- Holds a small shelf above a deck in a drone's nose, so that the satellite receiver on it sits high under the roof.
- Deck and shelf are both 5 mm sheets of birch plywood, parallel, with 115 mm between their facing surfaces.
- Each has a slot for this part, 30.2 mm long and 5.2 mm wide. The slots lie exactly above one another and run fore and aft.
- Two of these parts share the load, 48 mm apart.
- Load: receiver and shelf, about 70 g together, at 3.8 g in flight, plus landing shocks.
- It stays in place for life, in damp outdoor air.
- Two per drone, 120 a year.

The load in flight is under 3 N, and even a landing shock of 20 g makes it only 14 N, so the leg only has to set the height and stay upright. The slots already suit 5 mm sheet, and birch plywood glues to the deck and shelf without fittings. One laser cut makes the whole shape. Left bare, though, birch plywood swells and in time rots in damp air. The leg is therefore cut from birch plywood with waterproof glue lines, EN 314-2 class 3. Loose char is sanded off the edges, and two coats of thin epoxy are brushed on before the leg is glued in, the cut edges and the upright slot included. Only the tongues and shoulders stay bare, so that they still fit their slots and bond well. They are glued with epoxy, which seals them too. It is wiped flush over the ends of the tongues at once, as the receiver later covers the upper ones.

The body is 40 mm wide and 114.8 mm high, 0.2 mm less than the gap, to leave room for glue. A 30 mm tongue at each end goes 5 mm into its slot, flush with the far face. That leaves 5 mm shoulders on both sides of the tongue, and these carry the shelf and keep it square to the leg.

An upright slot of 80 × 14 mm takes out material that does little. The two strips beside it are still 13 mm wide.

The part in build123d (millimetres):

```python
"""Shelf leg. Sealed with thin epoxy before it is glued in, all but the tenons and shoulders, which the epoxy glue seals."""

from functools import cache
from build123d import *

PLY = 5  # birch plywood with waterproof glue lines, EN 314-2 class 3
TENON = 30
NOSE_DECK_Z = 417
SHELF_Z = 537
SHELF_LEG = 40
FIT = 0.2  # room for glue, both ends together


@cache
def make_shelf_leg():
    """Tenoned into the nose deck and the shelf. Heights are the drone's own; those of deck and shelf are at mid-thickness."""
    rise = SHELF_Z - NOSE_DECK_Z
    with BuildPart() as leg:
        with BuildSketch(Plane.XZ):
            with Locations((0, NOSE_DECK_Z + rise / 2)):
                Rectangle(SHELF_LEG, rise - PLY - FIT)
                Rectangle(TENON, rise + PLY - FIT)
                SlotOverall(rise - 40, 14, rotation=90, mode=Mode.SUBTRACT)
        extrude(amount=PLY / 2, both=True)
    return leg.part


result = make_shelf_leg()
```
